Four of these carry a sliding battery carriage on two ground stainless rods, inside a sealed hull that sweats. Twenty are needed a year.
- Rod: 15.85 mm.
- Seat: a 20 mm reamed hole through an aluminium plate 15 mm thick.
- Load: up to 200 N across the rod, at 8 mm/s, without grease.
- At each end of travel the bush meets a rubber buffer, 28 mm across, on the same rod, with up to 400 N.
- Temperature from 0 to 40 °C. The bush must stay in its plate when cold.
- At least 5 mm is free beyond the plate's inner face.
- It should go in and come out without screws.

Dry running on stainless steel in damp air points to acetal, turned from rod. The bush is 24 mm long on a 16 mm bore, so 200 N is only 0.5 MPa. The bore leaves 0.15 mm on the rod, of which the press fit can take up to 0.06.

The body is 20.06 mm in a 20 mm hole. Acetal shrinks more than aluminium: 20 K of cooling takes about 0.035 mm of that grip. So the press only stops rattle, and a barb does the holding. Just past the plate the body steps up to 20.6 mm, then tapers to 19.4 mm, which lets it snap through when it is pressed in.

On the outer side a flange of 26 mm, 6 mm thick, meets the buffer and passes the push straight into the plate.

The model, in FreeCAD:

```python
"""Guide bush."""

import FreeCAD as App
import Part
from FreeCAD import Vector

ROD_D = 16
BUSH_FLANGE = 6
FLANGE_D = 26
BUSH_SEAT = 20
CARRIAGE_T = 15
BARB_D, BARB_FROM, BARB_TO = BUSH_SEAT + 0.6, CARRIAGE_T + 0.2, CARRIAGE_T + 3  # keeps the bush in when the cold shrinks it
CHAMFER = 0.5

seat_r = (BUSH_SEAT + 0.06) / 2

# half section as (r, z): up the outside, then down the bore
outside = [
    (FLANGE_D / 2 - CHAMFER, -BUSH_FLANGE),
    (FLANGE_D / 2, -BUSH_FLANGE + CHAMFER),
    (FLANGE_D / 2, -CHAMFER),
    (FLANGE_D / 2 - CHAMFER, 0),
    (seat_r, 0),
    (seat_r, BARB_FROM),
    (BARB_D / 2, BARB_FROM),
    (BARB_D / 2, BARB_FROM + 0.8),
    ((BUSH_SEAT - 0.6) / 2, BARB_TO),
]
inside = [
    (ROD_D / 2 + CHAMFER, BARB_TO),
    (ROD_D / 2, BARB_TO - CHAMFER),
    (ROD_D / 2, -BUSH_FLANGE + CHAMFER),
    (ROD_D / 2 + CHAMFER, -BUSH_FLANGE),
]

points = [Vector(r, 0, z) for r, z in outside + inside]
half_section = Part.Face(Part.makePolygon(points + points[:1]))

result = half_section.revolve(Vector(0, 0, 0), Vector(0, 0, 1), 360)
Part.show(result)
```
